Datum: the roll axis; heights from it, mm.

- Joins an overhanging deck to the shaft that rolls it, inside a pipe.
- Shaft flange behind: 44 across, 24 spigot, six M4 threads on a 35 circle.
- The shaft is hollow, 16 bore: the deck's harness and its 14.5 plug pass through it and through this plate.
- Keel in front: 12 thick, its middle 40 below the axis, M5 threads at ±14.
- Two gussets in front, at ±36 sideways, M4 threads 18 below and 2 above the axis.
- A bracket, 30 wide, stands on top at height 48, screwed at ±8.
- A 5 mm stop pin, 34 above the axis, points aft.
- The pipe's wall comes within 66 of the axis as the deck rolls.
- Loads: 12 N m of droop; 4 N m of torque, also against the pin; 600 N lengthwise, up to 50 off the axis, in a snag.
- Low weight matters. Three a year.

All the deck's load passes through this plate, and its weight hangs ahead of the machine's support, so it is aluminium 6061, 10 mm thick. Outline, spigot bore and through holes are milled from the rear in one set-up, which keeps the screw holes true to the spigot's bore.

The outline is an arc of 51 mm radius above, with straight sides and cut corners below. Its furthest corner is 61 mm from the axis, 5 mm short of the wall. The arc is cut flat at height 48, which leaves 34 mm for the bracket.

The worst snag pulls 50 mm above the axis, which is 96 mm above the plate's lower edge. With the droop, that makes 12 + 600 × 0.096 = 69.6 N m about this edge. The upper gusset screws stand 48 mm above it, so the pair takes at most 69.6/0.048 = 1450 N, 725 N each, light work for M4. The stop pin is pressed in and sees 4/0.034 = 118 N.

The part in FreeCAD (millimetres):

```python
"""Deck bulkhead.

z counts up from the floor, so the roll axis lies at z = 60; x runs aft, and the plate's front face is at x = 681.
"""

import math
import FreeCAD as App
import Part
from FreeCAD import Vector

DOWN = Vector(0, 0, -1)
AFT = Vector(1, 0, 0)
FORE = Vector(-1, 0, 0)
SIDES = (-1, 1)  # near, far
PITCH = {1.4: 0.3, 2: 0.4, 3: 0.5, 4: 0.7, 5: 0.8, 6: 1.0}
CLEARANCE = {1.4: 1.6, 2: 2.4, 3: 3.4, 4: 4.5, 5: 5.5, 6: 6.6}
PIN_PRESS = 0.025
LEAD_IN = 0.4
AXIS_Z = 60  # roll axis, above the floor
ROLL_X = 699
HUB_X = (-8, -2)
HUB_PCD = 35
SPIGOT_D = 24
STOP_R = 34
STOP_D = 5
HUB_SCREWS = [(HUB_PCD / 2 * math.cos(k * math.pi / 3), HUB_PCD / 2 * math.sin(k * math.pi / 3)) for k in range(6)]
KEEL_Z = (14, 26)
HEAD_T, HEAD_R, HEAD_TOP = 10, 51, 108  # the deck's bulkhead
HEAD_X = ROLL_X + HUB_X[0] - HEAD_T
KEEL_TAIL_HALF = 40
GUSSET_T = 8
GUSSET_ZS = (16, 36)
GUSSET_Y = KEEL_TAIL_HALF - GUSSET_T / 2
KEEL_SCREWS = [(s * 14, sum(KEEL_Z) / 2) for s in SIDES]  # y, z
GUSSET_SCREWS = [(s * GUSSET_Y, KEEL_Z[1] + z) for s in SIDES for z in GUSSET_ZS]
BRACKET_SCREWS = [(HEAD_X + HEAD_T / 2, s * 8) for s in SIDES]


def on_z(z, points):
    return [Vector(x, y, z) for x, y in points]


def on_x(x, points, z0=0):
    return [Vector(x, y, z0 + z) for y, z in points]


def taper(body, points, way, d0, d1, length):
    for p in points:
        body = body.cut(Part.makeCone(d0 / 2, d1 / 2, length, p, way))
    return body


def drill(body, points, way, d, depth, blind=False):
    for p in points:
        body = body.cut(Part.makeCylinder(d / 2, depth, p, way))
    if blind:
        body = taper(body, [p + way * depth for p in points], way, d, 0, 0.3 * d)
    return body


def clear(body, points, way, size, depth):
    return drill(body, points, way, CLEARANCE[size], depth)


def tap(body, points, way, size, depth):
    body = drill(body, points, way, size, depth)
    return drill(body, points, way, size - PITCH[size], depth + 2 * PITCH[size], blind=True)


# the foot's straight sides, then the round shoulders and the flat top
foot = [(HEAD_R, AXIS_Z), (HEAD_R, 30), (KEEL_TAIL_HALF, KEEL_Z[0])]
sides = Part.makePolygon(on_x(HEAD_X, [(-y, z) for y, z in foot] + foot[::-1]))
top_angle = math.asin((HEAD_TOP - AXIS_Z) / HEAD_R)
shoulder = [(HEAD_R * math.cos(a), HEAD_R * math.sin(a)) for a in (0, top_angle / 2, top_angle)]
far = on_x(HEAD_X, shoulder, AXIS_Z)
near = on_x(HEAD_X, [(-y, z) for y, z in shoulder[::-1]], AXIS_Z)
outline = Part.Wire(sides.Edges + [
    Part.Arc(*far).toShape(),
    Part.LineSegment(far[-1], near[0]).toShape(),
    Part.Arc(*near).toShape(),
])
head = Part.Face(outline).extrude(AFT * HEAD_T)

centre = [Vector(HEAD_X + HEAD_T, 0, AXIS_Z)]
head = drill(head, centre, FORE, SPIGOT_D, HEAD_T)
head = taper(head, centre, FORE, SPIGOT_D + 2 * LEAD_IN, SPIGOT_D - 2 * LEAD_IN, 2 * LEAD_IN)
head = clear(head, on_x(HEAD_X, HUB_SCREWS, AXIS_Z) + on_x(HEAD_X, GUSSET_SCREWS), AFT, 4, HEAD_T)
head = clear(head, on_x(HEAD_X, KEEL_SCREWS), AFT, 5, HEAD_T)
head = drill(head, [Vector(HEAD_X, 0, AXIS_Z + STOP_R)], AFT, STOP_D - PIN_PRESS, HEAD_T)
head = tap(head, on_z(HEAD_TOP, BRACKET_SCREWS), DOWN, 4, 8)

result = head
Part.show(result)
```
